Guests lean on, and take a tray from, a stainless pan that a robot holds out. Its front rim needs a soft edge.

- Datum: the rim's outer edge and its top face.
- The rim is 0.8 mm sheet, flat for 15 mm and turned down at the edge to a depth of 5 mm. The trim is glued to it.
- The pan is 530 mm wide. Corner guards cover the first 32 mm from each corner, and stand 2 mm ahead of the edge and 1.5 mm above the top. The trim fills the length between them and must not stand out past them.
- Hands press on it with up to 100 N.
- It is wiped daily and meets spilt soup.
- 200 a year.

The rim has one section along its whole front, so a length of extruded channel fits it. Plasticised PVC is soft to the hand and stands soup and daily wiping.

The channel is a U lying on its side. Its 5 mm opening takes the turned-down rim, and both legs reach 3.8 mm inward, one over the top and one under the lip. The lower leg hooks the trim on when someone pulls upward at the edge. Against a pull forward the U has no hook, and the glue alone holds it.

The walls are 1.2 mm. The trim therefore stays 0.8 mm behind the faces of the guards and 0.3 mm below their tops, and its cut ends are sheltered. The length is 530 - 2 x 32 = 466 mm.

CAD program (build123d, mm):

```python
"""Front trim."""

from build123d import *

PAN = (530, 325)
PAN_LIP = 5
TRIM_T = 1.2
TRIM_W = 5
GUARD = 32


def profile(points, plane=Plane.XZ, rounds=()):
    """A polygon; rounds lists (index of a corner, radius)."""
    with BuildSketch(plane) as sketch:
        Polygon(*points, align=None)
        for index, radius in rounds:
            fillet(sketch.vertices().sort_by_distance(Vector(points[index]))[0], radius)
    return sketch.sketch


def trim_section():
    """A U that grips the pan's rim: x inward from the pan's edge, y up from the rim's top."""
    t = TRIM_T
    return [(-t, t), (-t, -PAN_LIP - t), (TRIM_W - t, -PAN_LIP - t), (TRIM_W - t, -PAN_LIP), (0, -PAN_LIP), (0, 0), (TRIM_W - t, 0), (TRIM_W - t, t)]


FRONT_TRIM_L = PAN[0] - 2 * GUARD
length = FRONT_TRIM_L

with BuildPart() as trim:
    extrude(profile(trim_section(), Plane.XY), length / 2, both=True)

result = trim.part
```
